An omni wheel on a sidewalk robot has two rows of rollers. Your part closes one row from outside and carries the wheel's bearing.

All sizes are from the wheel axis and the plane of the roller pins, z = 0, where the inner plate lies against yours.
- Pins: twelve, 5 × 45 mm, tangent at 89 mm radius, at 15°, 45° and so on, with rollers 25 mm thick and 35 mm long. The wheel rolls on a radius of 101.5 mm.
- Bearing 6002: 32 mm outside, 9 mm wide, flush with z = 0, where the inner plate shuts it in.
- The axle stands still. Beyond the bearing, from z = 9 mm, your part turns round the axle's 20 mm shoulder or a 24 mm washer.
- Six M4 bolts at 58 mm radius, at 7.5° and every 60°, with their heads or nuts on your side.
- On half of the plates a cover sits at z = 12.5 mm, on three 2.9 mm tapping screws at 44.5 mm radius.
- The robot's body begins at z = 21.5 mm.

One roller may take 420 N. Rain and grit are normal. Yearly need: 4,000.

The bearing seat is the exacting feature here. I mould the plate in glass-filled nylon, with the seat undersize, and then bore it to 31.92 mm. Damp air makes the nylon grow by about 0.2%, which opens the seat by 0.06 mm, so about 0.02 mm of the 0.08 mm grip remains. Soaked right through, it takes up about three times as much water and grows by about 0.6%. That opens the seat by 0.19 mm, so the bearing would sit 0.11 mm loose, and its outer ring would creep round and wear the seat. In rain, then, nylon won't do. This plate and the inner one, which share the pins, must both be moulded in glass-filled PBT instead. It grows by less than 0.1% in water, or 0.03 mm here, which leaves about 0.05 mm of grip. I'll soak some bored plates and check that they still grip the bearing before the series starts. The seat is 9 mm deep and ends in a shoulder with a 27 mm bore. Nearly 4 mm of wall stands round it.

The pins lie half in this plate, in grooves open to the flat face, so a two-part mould forms them. Between the rollers, hollow round heads with 2.6 mm walls hold the pin ends. Twelve ribs carry their load over a 4 mm web to the hub.

The ribs rise to 12.5 mm, where the cover rests, and slope down beyond 68 mm radius. Bolt heads and nuts bear on the web, below the rib tops and so under the cover. Three slim bosses take the cover's screws in 2.4 mm holes, 10 mm deep.

CAD program (CadQuery, mm):

```python
"""Clamp plate."""

from math import radians, sin, tan
import cadquery as cq

OMNI_R = 101.5
DRAFT = tan(radians(1.5))
ROLLERS = 12
ROLLER_D = 25
ROLLER_L = 35
ROLLER_RING = OMNI_R - ROLLER_D / 2
ROLLER_PLAY = 0.2
PIN_D = 5
PIN_L = 45
PLATE_R, PLATE_WEB, PLATE_H, RIB_T = 75, 4, 12.5, 2.6
HEAD_RING, HEAD_R = 90.5, 9.5  # the round heads between the rollers
OMNI_BOLT_R, OMNI_BOLT_TURN, OMNI_BOLTS = 58, 7.5, 6
OMNI_BEARING = (15, 32, 9, 20.4)  # 6002: bore, outside, width, inner ring
CAP_R = 64
CAP_SCREW_R = 44.5
CLEAR = {2: 2.4, 3: 3.4, 4: 4.5, 5: 5.5, 6: 6.6, 8: 9}


def level(z):
    return cq.Workplane("XY", origin=(0, 0, z))


def spun(section):
    """An (r, z) section revolved about the z axis."""
    return cq.Workplane("XZ").polyline(section).close().revolve(360, (0, 0, 0), (0, 1, 0))


PITCH, OMNI_SEAT = 360 / ROLLERS, OMNI_BEARING[1] - 0.08  # undersize, to grip the bearing; the inner plate shuts it in


def head_form(t):
    """The round head between two rollers, t under its surface."""
    apex, rim = (ROLLER_L / 2 + ROLLER_PLAY + t) / sin(radians(PITCH / 2)), HEAD_RING + HEAD_R - t
    wedge = [(r, s * (r - apex) * tan(radians(PITCH / 2))) for r, s in ((apex + 3, -1), (OMNI_R, -1), (OMNI_R, 1), (apex + 3, 1))]
    dome = (
        spun([(0, 0), (rim, 0), (rim - 0.2, HEAD_R - t), (0, HEAD_R - t)])
        .edges(">Z")
        .fillet(HEAD_R - t - 0.5)
    )
    return cq.Workplane("XY").polyline(wedge).close().extrude(HEAD_R + 2, taper=0.7).intersect(dome)


def omni_plate(height):
    """What the inner plate and this one share: web, rim, ribs, and the hollow heads that hold the pins."""
    plate = spun([(0, 0), (PLATE_R, 0), (PLATE_R - 0.15, 6), (PLATE_R - 3, 6), (PLATE_R - 3.1, PLATE_WEB), (0, PLATE_WEB)])

    rib_side = (
        cq.Workplane("XZ")
        .polyline([(0, 0), (HEAD_RING, 0), (HEAD_RING - 2, HEAD_R - 1), (CAP_R + 4, height), (0, height)])
        .close()
        .extrude(5, both=True)
    )
    rib = (
        cq.Workplane("YZ", origin=(17, 0, 0))
        .polyline([(RIB_T / 2 + 0.15, 1), (RIB_T / 2, height), (-RIB_T / 2, height), (-RIB_T / 2 - 0.15, 1)])
        .close()
        .extrude(HEAD_RING - 17)
        .intersect(rib_side)
    )

    stop_l = OMNI_R - HEAD_RING + 1.5
    stop = (
        cq.Workplane("XY", origin=(OMNI_R - stop_l / 2, 0, 0))
        .rect(stop_l, 1.4)
        .workplane(offset=HEAD_R)
        .rect(stop_l + HEAD_R * DRAFT, 1.4 + HEAD_R * DRAFT)
        .loft(ruled=True)
    )
    hollow = head_form(RIB_T).cut(stop)  # the pins end against it
    spoke = head_form(0).union(rib).cut(hollow)
    for k in range(ROLLERS):
        plate = plate.union(spoke.rotate((0, 0, 0), (0, 0, 1), PITCH * k))

    pin = cq.Workplane("XZ", origin=(ROLLER_RING, 0, 0)).circle(PIN_D / 2).extrude((PIN_L + 0.4) / 2, both=True)
    for k in range(ROLLERS):
        plate = plate.cut(pin.rotate((0, 0, 0), (0, 0, 1), PITCH * (k + 0.5)))
    return plate


def make_clamp_plate():
    seat, wide = OMNI_SEAT, OMNI_BEARING[2]
    hub = spun([(0, 0), (19.7, 0), (19.5, PLATE_H), (0, PLATE_H)])
    bosses = (
        level(0)
        .polarArray(CAP_SCREW_R, 0, 360, 3)
        .eachpoint(lambda loc: cq.Solid.makeCone(3.4, 3.2, PLATE_H).moved(loc))
    )
    screw_holes = level(PLATE_H).polarArray(CAP_SCREW_R, 0, 360, 3).circle(2.4 / 2).extrude(-10)
    bolt_holes = (
        level(PLATE_WEB)
        .polarArray(OMNI_BOLT_R, OMNI_BOLT_TURN, 360, OMNI_BOLTS)
        .circle(CLEAR[4] / 2)
        .extrude(-PLATE_WEB)
    )
    bore = spun([(0, 0), (seat / 2 + 0.5, 0), (seat / 2, 0.5), (seat / 2, wide), (13.5, wide), (13.6, PLATE_H), (0, PLATE_H)])  # 6002
    return omni_plate(PLATE_H).union(hub).union(bosses).cut(screw_holes).cut(bolt_holes).cut(bore)


result = make_clamp_plate()
```
